- Carries the thrust of a clean-room air cylinder from its piston to a pushing tool, over 125 mm at up to 500 mm/s.
- Datum: the cylinder's mounting face, with the rod drawn in. The rod's tip is then 24 mm in front of it and the piston's front face 174.5 mm behind it.
- Piston: a 5 mm pilot bore, 2.5 mm deep, then an M4 thread to 10.7 mm depth. The joint is bonded and drawn to 0.8 N m, with no marks on the sliding surface.
- Bush of 5 H7 bore, from 16 to 22 mm behind the datum, and two 5 mm lip seals; the outermost lies in a nose that ends 8 mm in front of the datum. Nothing rough may enter it.
- Tool and lock nut: M5 x 0.8, with 8.5 mm engaged in the tool.
- Loads: 141 N push, 127 N pull, and 0.15 kg across the tool, 167.5 mm in front of the datum at full stroke.
- Yearly need: 2,000.

Seals want a smooth, rustproof surface, and both ends need threads. Stainless 303 cuts cleanly and does both. The ends are turned first, then the rod is ground centreless to 4.96 mm, which leaves about 0.04 mm in the bush.

At full stroke the tool is 183.5 mm from the bush's outer end. As a free-ended column the rod buckles at about 420 N, three times the push. Outside the bush it bends about 0.53 mm under 0.15 kg, which is the price of a thin rod.

The M5 thread is 15 mm long and so ends 9 mm in front of the datum, 1 mm clear of the nose. At the other end the full diameter enters the piston's pilot and seats on its floor, so push doesn't go through the M4 thread. The relief behind that thread is 3.1 mm across; 127 N makes 17 MPa there.

A 2.5 mm hexagon socket in the tip takes the tightening torque, and no tool touches the ground surface.

CAD program (FreeCAD, mm):

```python
"""Piston rod. Its z runs from the tip toward the piston; with the rod drawn in, the datum lies at z = 24."""

import math

import FreeCAD as App
import Part
from FreeCAD import Vector

DUST_COVER_L = 17
ROD_COVER_L = 16.5
BARREL_L = 172
BARREL_X = DUST_COVER_L + ROD_COVER_L
M4 = (4, 0.7)
M5 = (5, 0.8)
HEAD_SPIGOT_L = 6
BUMPER_T = 2
BUMPER_SUNK = 1
PISTON_L = 24
PISTON_PILOT_L = 2.5
ROD_D, ROD_PLAY, ROD_SHOWS, ROD_THREAD_L = 5, 0.04, 24, 15
ROD_STUB_L, ROD_RELIEF_D, ROD_RELIEF_W = 7, 3.1, 1.1
KEY_AF, KEY_CHIP_ROOM, ROD_KEY_DEEP = 2.5, 0.4, 2.5  # a socket for a hexagon key to ISO 2936 in its tip
PISTON_IN_X = BARREL_X + BARREL_L - HEAD_SPIGOT_L - (BUMPER_T - BUMPER_SUNK) - PISTON_L
ROD_L = ROD_SHOWS + PISTON_IN_X + PISTON_PILOT_L


def half_section(corners):
    """The half section of a round piece, from its corners as (diameter, z)."""
    points = [Vector(d / 2, 0, z) for d, z in corners]
    return Part.Face(Part.makePolygon(points + points[:1]))


def solid_section(outline):
    return half_section([(0, outline[0][1]), *outline, (0, outline[-1][1])])


def key_socket(z, way, deep):
    """A socket for the hexagon key, broached from z along way, with room for the chips."""
    corner_r = KEY_AF / 2 / math.cos(math.radians(30))
    corners = [
        Vector(corner_r * math.cos(math.radians(60 * i)), corner_r * math.sin(math.radians(60 * i)), z)
        for i in range(6)
    ]
    hexagon = Part.Face(Part.makePolygon(corners + corners[:1]))
    socket = hexagon.extrude(Vector(0, 0, way * deep))
    chip_room = Part.makeCylinder(KEY_AF / 2, KEY_CHIP_ROOM, Vector(0, 0, z + way * deep), Vector(0, 0, way))
    return socket.fuse(chip_room)


ROD_END_OUTLINE = [(M5[0] - 1.2, 0), (M5[0], 0.6), (M5[0], ROD_THREAD_L)]
ROD_RELIEF_OUTLINE = [(ROD_RELIEF_D, ROD_L), (ROD_RELIEF_D, ROD_L + ROD_RELIEF_W)]
ROD_STUB_OUTLINE = [(M4[0], ROD_L + ROD_RELIEF_W), (M4[0], ROD_L + ROD_STUB_L - 0.5), (M4[0] - 1, ROD_L + ROD_STUB_L)]

section = solid_section([
    *ROD_END_OUTLINE,
    (ROD_D - ROD_PLAY, ROD_THREAD_L),
    (ROD_D - ROD_PLAY, ROD_L),
    *ROD_RELIEF_OUTLINE,
    *ROD_STUB_OUTLINE,
])
rod = Part.makeSolid(section.revolve(Vector(0, 0, 0), Vector(0, 0, 1), 360))
rod = rod.cut(key_socket(0, 1, ROD_KEY_DEEP))

result = rod
Part.show(result)
```
